The stator of a frameless motor, which tilts a UAV's cameras, needs a housing on the outside of the turret's fork arm. The rotor turns on the camera's shaft, so the housing has to hold the stator true to that shaft, or the air gap is uneven.

From the arm's outer face, on the tilt axis:

- Arm: 33 mm bore, free to a depth of 5 mm; four M4 threads on a 42 mm radius.
- Stator: 69.9 mm outside, 46 mm bore, 20 mm long, starting at 4 mm.
- Rotor: 45 mm outside.
- Shaft: 25 mm where it passes the first 4 mm.
- Four posts, 12 mm thick on a 53 mm radius, stand between the screws.
- Reaction torque: 2 Nm at the peak.
- Under a cover, out of the rain. 12 a year.

The air gap is 0.5 mm, so what counts is that the arm's bore and the stator's seat share one axis. The housing's spigot and its seat for the stator are turned surfaces of one piece of aluminium 6061. They face opposite ends, so the piece is turned round between them; the surface cut first must then run true within 0.02 mm on the dial, which is 0.01 mm off the axis.

A spigot of 32.97 mm enters the arm's bore by 3 mm. The stator sits in a 70 mm bore against a 3 mm shoulder. The two fits and the run-out can shift it by 0.015 + 0.05 + 0.01 = 0.075 mm at most, under a sixth of the gap. The stator is glued into its bore all round, or it would turn there; 2 Nm shears the glue with only about 0.013 MPa.

The flange is 93 mm across and 5 mm thick, which stays 0.5 mm inside the posts. Its four screws share 2 Nm at 42 mm, about 12 N each. Beyond the flange the barrel needs only a 2.5 mm wall, and is 75 mm across so that the screw heads fit beside it. A 27 mm hole lets the shaft through with 1 mm all round.

The part in build123d (millimetres):

```python
"""Tilt motor housing. Its spigot centres it in the arm's bore."""

import math
from build123d import *

Z = Vector(0, 0, 1)
EDGE = 0.5  # lead-in chamfer of turned pieces
CLEAR = {3: 3.4, 4: 4.5, 5: 5.5, 6: 6.6, 8: 9, 10: 11, 12: 13}
TILT_MOTOR_BOLT_R = 42
ARM_BORE = 33


def circle_of(radius, count, start=45):
    return [(radius * math.cos(a), radius * math.sin(a)) for a in (math.radians(start + 360 * k / count) for k in range(count))]


def cylinder(at, along, d, length):
    return Solid.make_cylinder(d / 2, length, Plane(origin=at, z_dir=along))


def drill(spots, along, d, depth):
    """Plain holes, or tapped through holes at the major diameter."""
    add([cylinder(at, along, d, depth) for at in spots], mode=Mode.SUBTRACT)


def turn(outside, inside=(), start=0, edge=EDGE):
    """A turned body about z. outside, inside: (diameter, z at which it ends) from start upward. Every outer corner has a chamfer."""
    def steps(rows):
        return [p for (d, z1), z0 in zip(rows, [start, *(z for _, z in rows)]) for p in (Vector(d / 2, z0), Vector(d / 2, z1))]
    corners, outline = steps(outside) + steps(inside or [(0, outside[-1][1])])[::-1], []
    for before, corner, after in zip(corners[-1:] + corners, corners, corners[1:] + corners[:1]):
        a, b = corner - before, after - corner
        size = min(edge, a.length / 3, b.length / 3) * (corner.X > 0 and a.cross(b).Z > 0)
        outline += [corner - a.normalized() * size, corner + b.normalized() * size] if size else [corner]
    with BuildSketch(Plane.XZ) as half:
        Polygon(*outline, align=None)
    revolve(half.sketch, Axis.Z)


with BuildPart() as part:
    turn([(ARM_BORE - 0.03, 0), (93, 5), (75, 24)], [(27, 2), (64, 4), (70, 24)], start=-3)
    drill([(x, y, 0) for x, y in circle_of(TILT_MOTOR_BOLT_R, 4, 0)], Z, CLEAR[4], 5)

result = part.part
```
